A toy robot's 67 g head turns by hand on a hollow neck, 27 degrees each way, and this is the neck's left half; the right half mirrors it across the fore-and-aft plane. With heights from the top of the torso's bearing ring, on the neck's axis, the ring is 2 mm thick with a 20.3 mm hole, the torso's top above it opens to 27.8 mm, and below it there is room down to -6 mm, with a friction pad whose backing lies 14.3 mm behind the axis and which should be squeezed from 3 to 2 mm, and stop ribs whose inner flanks stand 9.27 mm to each side in front, from -5.5 to -2 mm. The head leans back 8 degrees; its 2 mm floor, 12.4 mm up, has a 20.2 mm hole with 4.2 mm key slots left and right, a lead with a 9.5 x 3 mm plug must pass, and 100,000 are needed a year. Ring and head floor each come in a front and a rear half, which close round the neck.

The neck needs a flange at each end and is wider inside than at its mouths, so a one-piece moulding could not release its core. Split down the middle, each half draws sideways in a simple ABS mould. Ring and head floor hold the halves together, without screws.

A 20 mm journal turns in the ring, between a 24.6 mm flange below and a 27.5 mm barrel that sits on top. The flange's rim is 12.3 mm from the axis, which leaves the pad 2 mm. A 16 mm bore passes the plug.

The upper end leans back 8 degrees with the head. A second flange lies on the head's floor, and a 4 mm key in the slot makes head and neck turn together.

In front is half of a stop lug that reaches out 15.4 mm. Its flank is angled at 27 degrees, so at the end of travel it lands flat on the rib, not on an edge.

The model, in CadQuery:

```python
"""Neck left."""

import math
import cadquery as cq

WALL = 2
FINE_DRAFT = 0.6
NECK_D = 27.5
NECK_JOURNAL_D = 20
NECK_BORE_D = 16
NECK_FLANGE_D = 24.6
NECK_LUG = (15.4, 2.5)
NECK_SWING = 27  # each way
BULKHEAD_Z = (111.7, 113.7)
NECK_FLANGE_Z = (108, 111.5)
CHIN_Z, HEAD_RISE, HEAD_TILT = 128, 27.5, 8
HEAD_BOTTOM = -27.2
HEAD_CROWN = 2.6


def slope(degrees):
    return math.tan(math.radians(degrees))


def turned(plane, profile):
    """A profile of (radius, height) revolved about the plane's Y."""
    return cq.Workplane(plane).polyline(profile).close().revolve(360, (0, 0, 0), (0, 1, 0))


LEAN = math.radians(HEAD_TILT)
NECK = cq.Plane.XY()  # X backward, Y up, Z to the left
HEAD = cq.Plane(
    origin=(HEAD_RISE * math.sin(LEAN), CHIN_Z + HEAD_RISE * math.cos(LEAN), 0),
    xDir=(math.cos(LEAN), -math.sin(LEAN), 0),
    normal=(0, 0, 1),
)
CHIN_Y = HEAD_BOTTOM - HEAD_CROWN + 0.4  # the lowest line of the head


def make_neck_left():
    """The flanges are shallow cones, for draft; the lower one has half of the stop lug in front. The top leans back with the head.
    Y is the height above the floor under the robot: the top of the bearing ring is at 113.7."""
    outer, journal, bore, flange = NECK_D / 2, NECK_JOURNAL_D / 2, NECK_BORE_D / 2, NECK_FLANGE_D / 2
    low, high, seat = *NECK_FLANGE_Z, BULKHEAD_Z[1] + 0.05
    under_chin = turned(HEAD, [(0, CHIN_Y - 30), (30, CHIN_Y - 30), (30, CHIN_Y - 0.8), (0, CHIN_Y + 0.25)])
    under_roof = turned(HEAD, [(0, CHIN_Y - 30), (30, CHIN_Y - 30), (30, CHIN_Y - 3), (0, CHIN_Y - 1.95)])
    top = CHIN_Y + WALL + 0.75

    body = turned(NECK, [
        (0, low - 0.1), (bore, low - 0.1), (flange, low + 0.05), (flange, high - 0.05),
        (journal, high + 0.03), (journal, seat), (outer, seat + 0.13), (outer, CHIN_Z + 6), (0, CHIN_Z + 6),
    ]).intersect(under_chin)
    body = body.union(turned(HEAD, [
        (0, CHIN_Y - 1), (journal, CHIN_Y - 1), (journal, top - 0.04),
        (flange, top + 0.04), (flange, top + 1.6), (0, top + 2),
    ]))

    reach, half = NECK_LUG
    wedge = [
        (-reach - 1, 0),
        (-reach - 1, half - slope(NECK_SWING)),
        (-bore - 1, half + (reach - bore - 1) * slope(NECK_SWING)),
        (-bore - 1, 0),
    ]
    lug = (
        cq.Workplane("XY")
        .center(-reach / 2, (low + high) / 2)
        .rect(reach, high - low - 0.2)
        .extrude(7, taper=FINE_DRAFT)
        .intersect(
            cq.Workplane("XZ", origin=(0, high + 1, 0)).polyline(wedge).close().extrude(high - low + 2)
        )
    )
    body = body.union(lug)

    rib_height = flange - 0.6 - bore
    growth = 2 * rib_height * slope(FINE_DRAFT)
    rib = (
        cq.Workplane(HEAD)
        .workplane(offset=bore)
        .center(0, (CHIN_Y + top) / 2)
        .rect(4 + growth, top - CHIN_Y + 2 + growth)
        .extrude(rib_height, taper=FINE_DRAFT)
    )
    body = body.union(rib)

    chamber = turned(NECK, [
        (0, seat + WALL - 0.3), (outer - WALL, seat + WALL + 0.1), (outer - WALL, CHIN_Z + 6), (0, CHIN_Z + 6),
    ]).intersect(under_roof)
    lower_bore = turned(NECK, [(0, low - 1), (bore, low - 1), (bore, seat + 5), (0, seat + 5)])
    upper_bore = turned(HEAD, [(0, CHIN_Y - 6), (bore, CHIN_Y - 6), (bore, top + 3), (0, top + 3)])
    body = body.cut(chamber).cut(lower_bore).cut(upper_bore)

    left = cq.Workplane("XY", origin=(0, 120, 0)).box(60, 60, 30, centered=(True, True, False))
    return body.intersect(left)


result = make_neck_left()
```
